The front of a robot's wrist needs a closure that also holds its main bearing. Measure from the wrist body's front face, forward positive, with y and z from the bearing's axis.

The body has a 90 mm bore. In it lies a crossed roller bearing whose outer ring, 71 to 90 mm across, ends at -2. The body's outline is an octagon, 121 x 132 mm. Eight M4 threads stand at (±51, ±30) and (±26, ±57), the first number along the shorter width. A gear room full of grease opens in the face, up to 54 mm from the axis.

A 65 mm flange turns in the middle and needs an 80 mm outside, 8 mm wide lip seal. The tool tilts the bearing with up to 30 N m. A 4 mm key has to find the axis's zero here, in line with a notch in the flange that then stands at 135 degrees, from y towards z. Spatter and dust; 400 a year.

The bearing must be clamped every time, whatever the tolerances. So I let the plate touch the bearing first: a spigot, 89.96 mm across, reaches the ring at -2, and the rim then stands 0.25 mm off the body. The eight screws spring it down onto liquid gasket, which seals the gear room.

The 30 N m of tilt loads the ring like 4 x 30 / 0.085 = 1.4 kN. Eight M4 at 2 kN each pull with 16 kN, but once the rim is down, only the force that bends it presses on the ring: about 6.7 kN at 0.25 mm. That holds.

A gap of 0.15 mm wouldn't cover the tolerances: the ring may be 0.1 mm narrow, and the depth of its seat and the length of the spigot can take the rest, which leaves the bearing loose. So the spigot is 2.25 mm long, and I hold that length to ±0.03 mm. I ask the wrist body's designer to hold the seat's depth of 15 mm to ±0.03 mm too. At least 0.09 mm is then left, which presses with 2.4 kN, still more than the tilt's 1.4 kN. At most the gap is 0.31 mm, and the screws' 16 kN easily closes that against 8.3 kN.

I mill it from 6061-T6 plate, with spigot, seal bore and outline in one set-up so that they share an axis. The 80 mm bore runs right through, and the seal sits flush with the front at 8 mm. The outline follows the body's, with 20 mm corners. Screw heads sink 4.2 mm and leave nothing to catch. A 4 mm notch, 1.5 mm deep, takes the zero key.

The part in CadQuery (millimetres):

```python
"""Wrist plate. z = 0 lies 82 behind the wrist body's front face; x and y here are the brief's y and z."""

import math
import cadquery as cq

FIT = 0.04  # comes off a spigot or shaft that slides into its bore
LEAD_IN = 0.5
CLEAR = {3: 3.4, 4: 4.5, 5: 5.5, 6: 6.6, 8: 9, 10: 11, 12: 13.5, 16: 18}
COUNTERBORE = {3: 6.5, 4: 8, 5: 10, 6: 11, 8: 15, 10: 18, 12: 20}
NOTCH = 4  # two notches or holes come in line at each axis's zero, and take a key or pin when it is mastered


def polar(radius, angle, about=(0, 0)):
    return about[0] + radius * math.cos(math.radians(angle)), about[1] + radius * math.sin(math.radians(angle))


def grid(us, vs):
    return [(u, v) for u in us for v in vs]


WRIST_FACE = 82
WRIST_PLATE_FACE = 90
WRIST_OUTLINE = [(60.5, -36), (60.5, 36), (32, 66), (-32, 66), (-60.5, 36), (-60.5, -36), (-32, -66), (32, -66)]
WRIST_CORNER_RADIUS = 20
J6_BEARING, J6_BEARING_AT = (60, 90, 13), 67  # crossed roller
J6_SEAL = (65, 80, 8)
WRIST_SCREWS = grid((-51, 51), (-30, 30)) + grid((-26, 26), (-57, 57))
HUB_END = J6_BEARING_AT + J6_BEARING[2]
J6_ZERO_ANGLE = 135
J6_ZERO_RADII = (45, 53)
J6_ZERO_DEPTH = 1.5
WRIST_PLATE_SINK = 4.2
WRIST_PLATE_BACK = WRIST_FACE + 0.25  # the screws spring the rim down by this gap, on liquid gasket, so that the spigot always clamps the bearing; the spigot's length is held to 0.03 either way

# Rim
plate = (
    cq.Workplane("XY", origin=(0, 0, WRIST_PLATE_BACK))
    .polyline(WRIST_OUTLINE)
    .close()
    .extrude(WRIST_PLATE_FACE - WRIST_PLATE_BACK)
    .edges("|Z")
    .fillet(WRIST_CORNER_RADIUS)
)

# Spigot, and the seal's bore with its lead-in
plate = (
    plate.faces("<Z")
    .workplane(origin=(0, 0, WRIST_PLATE_BACK))
    .circle((J6_BEARING[1] - FIT) / 2)
    .extrude(WRIST_PLATE_BACK - HUB_END)
    .faces("<Z")
    .workplane(origin=(0, 0, HUB_END))
    .hole(J6_SEAL[1])
    .faces("<Z")
    .edges(cq.selectors.RadiusNthSelector(0))
    .chamfer(LEAD_IN)
)

# Counterbored screw holes
plate = (
    plate.faces(">Z")
    .workplane(origin=(0, 0, WRIST_PLATE_FACE))
    .pushPoints(WRIST_SCREWS)
    .cboreHole(CLEAR[4], COUNTERBORE[4], WRIST_PLATE_SINK)
)

# Radial slot for the mastering key
plate = (
    plate.faces(">Z")
    .workplane(origin=(0, 0, WRIST_PLATE_FACE))
    .pushPoints([polar(sum(J6_ZERO_RADII) / 2, J6_ZERO_ANGLE)])
    .slot2D(J6_ZERO_RADII[1] - J6_ZERO_RADII[0] + NOTCH, NOTCH, J6_ZERO_ANGLE)
    .cutBlind(-J6_ZERO_DEPTH)
)

result = plate
```
